This flange ends the side outlet of an oil diffusion pump, where the backing pipe bolts on. Sizes count from its seal face and centre.

- Mating flange: flat, 1 inch ASA, 108 outside, four 16 mm holes on a 79.4 circle.
- Outlet tube: 25 outside, 21 bore, square to the face, ending 6 mm behind it.
- Seal: one O-ring, 41 x 3.53, with the flanges meeting metal to metal.
- A baffle carrier, a disc 41 in diameter and 2.5 thick, must lie inside the O-ring and below the face.
- Load: 1 bar from outside. The joint to the tube must be helium-tight.
- It meets silicone oil vapour.
- 200 a year.

The flange must seal on one O-ring and also house a disc inside it. One turned recess does both: 50.6 in diameter and 2.7 deep. The 41 mm disc forms the inner wall of the seal's groove, which leaves 4.8 mm of width for the 3.53 cord. The squeeze is 0.83/3.53 = 24%, and the disc sits 0.2 mm below the face.

It is 304L, which welds to a stainless tube and stands the oil. A laser-cut blank is turned and then drilled. The 14 mm thickness divides into the 2.7 recess, a 3.3 web and an 8 mm socket, bored 25.4 so the tube slides in for welding. The web's 21 mm hole continues the tube's bore without a step.

Between recess and bolt holes 6.4 mm of flat face remains for the metal contact. Vacuum presses the flanges together with 0.1 MPa x 2,011 mm² = 201 N, so it adds no pull to the four bolts. The rim is chamfered 1 mm.

The part in OpenSCAD (millimetres):

```openscad
// Foreline flange. The O-ring lies in a turned recess; the baffle's hanger backs it from inside.

$fn = 180;

eps = 0.01;

play = 0.2;

// 1 inch ASA
fore_d = 108;
fore_bolt_circle = 79.4;
fore_bolts = 4;
fore_bolt_d = 16;
fore_seal_d = 41;

thick = 14;
socket = 8;
groove_w = 4.8;
groove_h = 2.7;
pipe = 25;
wall = 2;
rim_chamfer = 1;

recess_d = fore_seal_d + 2 * groove_w;

module rod(d, z0, z1) {
    translate([0, 0, z0])
        cylinder(d = d, h = z1 - z0);
}

module chamfered_disc(d, h, c) {
    rotate_extrude()
        polygon([
            [0, 0],
            [d / 2 - c, 0],
            [d / 2, c],
            [d / 2, h - c],
            [d / 2 - c, h],
            [0, h]
        ]);
}

module bolt_places() {
    for (i = [0 : fore_bolts - 1])
        rotate([0, 0, (i + 0.5) * 360 / fore_bolts])
            translate([fore_bolt_circle / 2, 0, 0])
                children();
}

difference() {
    chamfered_disc(fore_d, thick, rim_chamfer);

    rod(recess_d, -eps, groove_h);
    rod(pipe - 2 * wall, -eps, thick + eps);
    rod(pipe + 2 * play, thick - socket, thick + eps);

    bolt_places()
        rod(fore_bolt_d, -eps, thick + eps);
}
```
